Half a million of these a year couple a lead screw to a camera's focus group. The part swings on a 0.98 mm pin, 1.4 mm right of the screw's axis and 2.3 mm above it, between carriage walls 3.55 mm apart; the screw is 1.7 mm across, with a right-hand groove of 0.5 mm lead, 0.22 mm depth and 30° flanks. A coil spring on the pin, 1.65 mm across and squeezed to 1.4 mm between the part and a post of the carriage, turns the part toward the screw with 1.7 N mm and pushes it against the front wall with 0.7 N; the lens picks up the motion left of the axis, 4 to 6 mm above it, with pushes up to 4 N, and on overload the part must lift out of the thread, for which it has 6° of swing. The post is 0.4 mm thick, begins 2.35 mm behind the front wall's inner face, and stands 1.0 to 1.85 mm right of the screw's axis and up to 1.75 mm above it; the part must clear it.

The teeth should move straight out of the thread, so they bear on the screw's upper left at 45°, 2.6 mm from the pivot and square to its swing. There the spring gives 1.7 / 2.6 = 0.65 N, and the 30° flanks lift the teeth at about 0.65 / tan 30° = 1.1 N before friction. Three teeth reach 0.16 mm below the crests, and are free after 3.5°.

The part is moulded in acetal for its low friction on steel. The teeth slant with the lead, and run out upward into the body, so that they draw from the mould.

Two blocks with 0.95 mm reamed bores grip the pin, and the spring sits in a pocket between them. A collar 1.5 mm across keeps the rubbing at the front wall close to the pivot. The output horn rises to 5.0 mm. At its foot, 4 N makes 6 × 4 × 1.4 / (0.82 × 1.85²) = 12 MPa, which is little for acetal.

The part in CadQuery (millimetres):

```python
"""Rack."""

from math import cos, pi, radians, sin, tan
import cadquery as cq

SCREW_D, LEAD = 1.7, 0.5
THREAD_DEPTH, THREAD_ROOT, FLANK = 0.22, 0.1, 30  # flanks that cam the rack out on overload, greased or dry
THREAD_PHASE = 0.2  # where the groove crosses +x
LEAD_IN = 0.1
SLIDER_Y = 10.3
SLIDER_LENGTH = 6.1
NEAR_CHEEK = 1.65
FAR_CHEEK = 0.9
PIVOT = (1.4, 2.3)
KEYHOLE = 1.0
RACK_PLAY, EDGE_R = 0.1, 0.15
COLLAR_D, COLLAR_T = 1.5, 0.1
RACK_FROM, RACK_TO = NEAR_CHEEK + COLLAR_T, SLIDER_LENGTH - FAR_CHEEK - RACK_PLAY
POCKET_FROM, POCKET_TO, JAW_TO = 2.6, 4.45, 3.6
RACK_BOTTOM, RACK_TOP, RACK_LEFT, RACK_RIGHT = 1.25, 3.6, -1.75, 3.3
BACK_LEFT, BACK_RIGHT = 0.25, 2.95
SIDE_INNER, SIDE_TOP = 2.55, 2.9
JAW_EDGE = [(0.5, RACK_BOTTOM), (0.5, 2.65), (1.0, 3.15), (1.0, RACK_TOP)]  # holds the spring's coil in line for the pin
RAMP_L, RAMP_H = 0.3, 0.4  # squeezes the coil as the rack goes in
HORN = [(RACK_LEFT, 3.1), (-1.05, RACK_TOP), (-1.35, 5.0), (-2.2, 5.0)]
HORN_FROM, HORN_TO, HORN_ROUND = 2.2, 3.0, 0.2
SPUR_W, SPUR_H, SPUR_L = 0.45, 0.5, 0.7
REST_LEFT, REST_W, REST_L, REST_H = -1.3, 0.6, 0.5, 0.5  # without the screw it lies on the near cheek, 2 degrees past mesh
JAW_ANGLE = 45  # the teeth bear on the screw's upper left, square to their swing
JAW_FACE, JAW_HEEL, JAW_LEAD_IN, TOOTH_TIP, TEETH = 0.95, -1.2, 0.12, 0.69, 3
TOOTH_BELOW, TOOTH_ABOVE = 0.55, 1.15  # upward they run out into the rack's underside, so that they draw
TOOTH_PLAY = 0.002  # taken up by the spring
PIVOT_D = KEYHOLE - 0.02
PIVOT_HOLE = PIVOT_D - 0.03  # reamed; a fine knurl, which just passes the keyhole, bites in the front block


def across(y):
    """The x-z sketch plane at y."""
    return cq.Workplane("XZ", origin=(0, y, 0))


def block(start, end, corners):
    """A prism from y = start to y = end over corners (x, z)."""
    return across(start).polyline(corners).close().extrude(start - end)


def groove_half_width(r):
    return THREAD_ROOT / 2 + (r - SCREW_D / 2 + THREAD_DEPTH) * tan(radians(FLANK))


def tooth_places():
    """The middles of the rack's teeth along y: where the groove passes the jaw."""
    first = (THREAD_PHASE + LEAD * (180 + JAW_ANGLE) / 360 - SLIDER_Y - RACK_FROM - LEAD / 2) % LEAD + RACK_FROM + LEAD / 2
    return [first + k * LEAD for k in range(TEETH)]


rise = JAW_FACE / cos(radians(JAW_ANGLE))
heel = (JAW_HEEL, rise + JAW_HEEL * tan(radians(JAW_ANGLE)))
jaw = [HORN[1], HORN[0], (RACK_LEFT, heel[1]), heel, ((RACK_BOTTOM - rise) / tan(radians(JAW_ANGLE)), RACK_BOTTOM)]
outward = cq.Vector(-sin(radians(JAW_ANGLE)), 0, cos(radians(JAW_ANGLE)))
along = cq.Vector(outward.z, LEAD / (pi * (SCREW_D - THREAD_DEPTH)), -outward.x)

# front block, jaw, side wall and back block, round the spring's pocket
back = block(POCKET_TO, RACK_TO, [
    (BACK_LEFT, RACK_BOTTOM), (RACK_RIGHT, RACK_BOTTOM), (RACK_RIGHT, SIDE_TOP), (BACK_RIGHT, RACK_TOP), (BACK_LEFT, RACK_TOP),
]).edges("|Y and >Z").fillet(EDGE_R)
rack = (
    block(RACK_FROM, POCKET_FROM, [*jaw, (RACK_RIGHT, RACK_BOTTOM), (RACK_RIGHT, RACK_TOP)])
    .union(block(POCKET_FROM, JAW_TO, [*jaw, *JAW_EDGE]))
    .union(block(POCKET_FROM, POCKET_TO, [
        (SIDE_INNER, RACK_BOTTOM), (RACK_RIGHT, RACK_BOTTOM), (RACK_RIGHT, SIDE_TOP), (SIDE_INNER, SIDE_TOP),
    ]))
    .union(back)
)

# output horn and the spur opposite it
foot, top = HORN[0][1], HORN[2][1]
taper = (
    cq.Workplane("YZ", origin=(HORN[3][0], 0, 0))
    .polyline([(RACK_FROM, foot), (JAW_TO, foot), (JAW_TO, RACK_TOP), (HORN_TO, top), (HORN_FROM, top), (RACK_FROM, RACK_TOP)])
    .close()
    .extrude(HORN[1][0] - HORN[3][0])
    .edges("|X and >Z").fillet(HORN_ROUND)
)
rack = rack.union(block(RACK_FROM, JAW_TO, HORN).intersect(taper))
top = RACK_TOP + SPUR_H
spur = (
    cq.Workplane("YZ", origin=(RACK_RIGHT - SPUR_W, 0, 0))
    .polyline([(RACK_FROM, RACK_TOP), (RACK_FROM + SPUR_L, RACK_TOP), (RACK_FROM + SPUR_L / 2, top), (RACK_FROM, top)])
    .close()
    .extrude(SPUR_W)
    .edges("|X and >Z").fillet(EDGE_R)
)
rack = rack.union(spur)

# thrust collar, and the lug on which the rack rests until the screw is in
collar = cq.Solid.makeCone(
    COLLAR_D / 2 + COLLAR_T, COLLAR_D / 2, COLLAR_T,
    cq.Vector(PIVOT[0], RACK_FROM, PIVOT[1]), cq.Vector(0, -1, 0),
)
rest = across(RACK_FROM).center(REST_LEFT, SIDE_TOP).box(REST_W, REST_H, REST_L, centered=False)
rack = rack.union(cq.Workplane(obj=collar)).union(rest)

# lead-ins: for the screw on the jaw, and for the spring under the front block
jaw_front = outward * JAW_FACE + cq.Vector(0, RACK_FROM, 0)
rack = rack.edges(cq.selectors.NearestToPointSelector(jaw_front.toTuple())).chamfer(JAW_LEAD_IN)
ramp = (
    cq.Workplane("YZ", origin=(JAW_EDGE[0][0], 0, 0))
    .polyline([(POCKET_FROM - RAMP_L, RACK_BOTTOM), (POCKET_FROM, RACK_BOTTOM), (POCKET_FROM, RACK_BOTTOM + RAMP_H)])
    .close()
    .extrude(SIDE_INNER - JAW_EDGE[0][0])
)
rack = rack.cut(ramp)

# teeth, slanted at the lead angle
root = JAW_FACE + 0.01
tip, base = groove_half_width(TOOTH_TIP) - TOOTH_PLAY, groove_half_width(root) - TOOTH_PLAY
for y in tooth_places():
    tooth = (
        cq.Workplane(cq.Plane(origin=(0, y, 0), xDir=outward, normal=along))
        .workplane(offset=-TOOTH_BELOW)
        .polyline([(TOOTH_TIP, -tip), (root, -base), (root, base), (TOOTH_TIP, tip)])
        .close()
        .extrude(TOOTH_BELOW + TOOTH_ABOVE)
    )
    rack = rack.union(tooth)

rack = (
    rack.copyWorkplane(across(NEAR_CHEEK))
    .pushPoints([PIVOT])
    .cskHole(PIVOT_HOLE, PIVOT_HOLE + LEAD_IN, 90)
)

result = rack
```
